A robot's turntable is turned through a ring gear of module 3 with 120 teeth, and this gear drives it from a reducer 210 mm from the ring's centre. Heights are from the mounting plate's top face. The ring's teeth lie from 25 to 37 mm, directly under the turning deck. The reducer's 20 mm shaft, with a 6 mm key, has its shoulder at 4 mm and ends at 34 mm. Four M6 screw heads stand 6 mm high around it, at ±25 mm in both directions. The gear turns at 45 rpm, and the motor's brake can load it with 33 N m either way. One per robot, 200 a year.

The centre distance fixes the tooth count: 2 x 210/3 - 120 = 20 teeth.

The 13 mm toothed part sits from 22 to 35 mm, so it clears the deck by 2 mm and meshes over 10 mm. The 33 N m make 1,100 N at the 30 mm pitch radius, which bends a tooth to about 1,100/(10 x 3 x 0.32) = 115 MPa. C45 carries that, and induction hardening protects the flanks. The teeth are cut 0.2 mm thin for backlash.

An 18 mm hub below reaches the shaft's shoulder and lifts the teeth over the screw heads. At 38 mm it is smaller than the 52.5 mm root circle, so the hob runs out freely.

The bore has a broached keyway. An M4 set screw through the hub presses on the key and keeps the gear from creeping up the shaft.

The model, in build123d:

```python
"""Pinion. The underside of its teeth is z = 0, 22 mm above the mounting plate's top face."""

import math
from build123d import *

X = Vector(1, 0, 0)
Y = Vector(0, 1, 0)
TOP = (Align.CENTER, Align.CENTER, Align.MAX)


def sin(degrees):
    return math.sin(math.radians(degrees))


def cos(degrees):
    return math.cos(math.radians(degrees))


KEYWAY_R = 0.5
MODULE = 3
PINION_TEETH = 20
BACKLASH = 0.2
PINION_W = 13
PINION_HUB = (38, 18)


def frame(origin, z, x):
    """The place whose z and x axes point the given ways."""
    return Location(Plane(Vector(origin), x_dir=x, z_dir=z))


def involute_gear(teeth):
    """A spur gear's outline, with a tooth on +x."""
    # The fillets that the hob leaves at the roots are not drawn
    pitch = MODULE * teeth / 2
    base, root, tip = pitch * cos(20), pitch - 1.25 * MODULE, pitch + MODULE
    involute = lambda r: math.degrees(math.sqrt(max(r * r / base**2 - 1, 0)) - math.acos(min(base / r, 1)))
    half = lambda r: 90 / teeth - math.degrees(BACKLASH / 2 / pitch) + involute(pitch) - involute(r)
    low, edges = max(base, root), []
    for k in range(teeth):
        at = lambda r, a: Vector(r * cos(k * 360 / teeth + a), r * sin(k * 360 / teeth + a))
        flank = lambda side: [at(r, side * half(r)) for r in (low, (2 * low + tip) / 3, tip)]
        rise, fall = flank(-1), flank(1)[::-1]
        feet = at(root, -half(low)), at(root, half(low))
        edges += [Edge.make_three_point_arc(*rise), Edge.make_line(rise[2], fall[0]), Edge.make_three_point_arc(*fall), Edge.make_line(feet[1], at(root, 360 / teeth - half(low)))]
        if low > root:
            edges += [Edge.make_line(feet[0], rise[0]), Edge.make_line(fall[2], feet[1])]
    return Face(Wire(edges))


PINION_BORE, PINION_KEY, PINION_KEY_TO = 20, 6, 12.8  # DIN 6885

with BuildPart() as pinion:
    extrude(involute_gear(PINION_TEETH), PINION_W)
    Cylinder(PINION_HUB[0] / 2, PINION_HUB[1], align=TOP)
    with BuildSketch(Plane.XY.offset(PINION_W)):
        Circle(PINION_BORE / 2)
        RectangleRounded(PINION_KEY_TO, PINION_KEY, KEYWAY_R, align=(Align.MIN, Align.CENTER))
    extrude(amount=-PINION_W - PINION_HUB[1], mode=Mode.SUBTRACT)
    with Locations(frame((PINION_HUB[0] / 2, 0, -PINION_HUB[1] / 2), X, Y)):
        Hole(2, PINION_HUB[0] / 2)

result = pinion.part
```
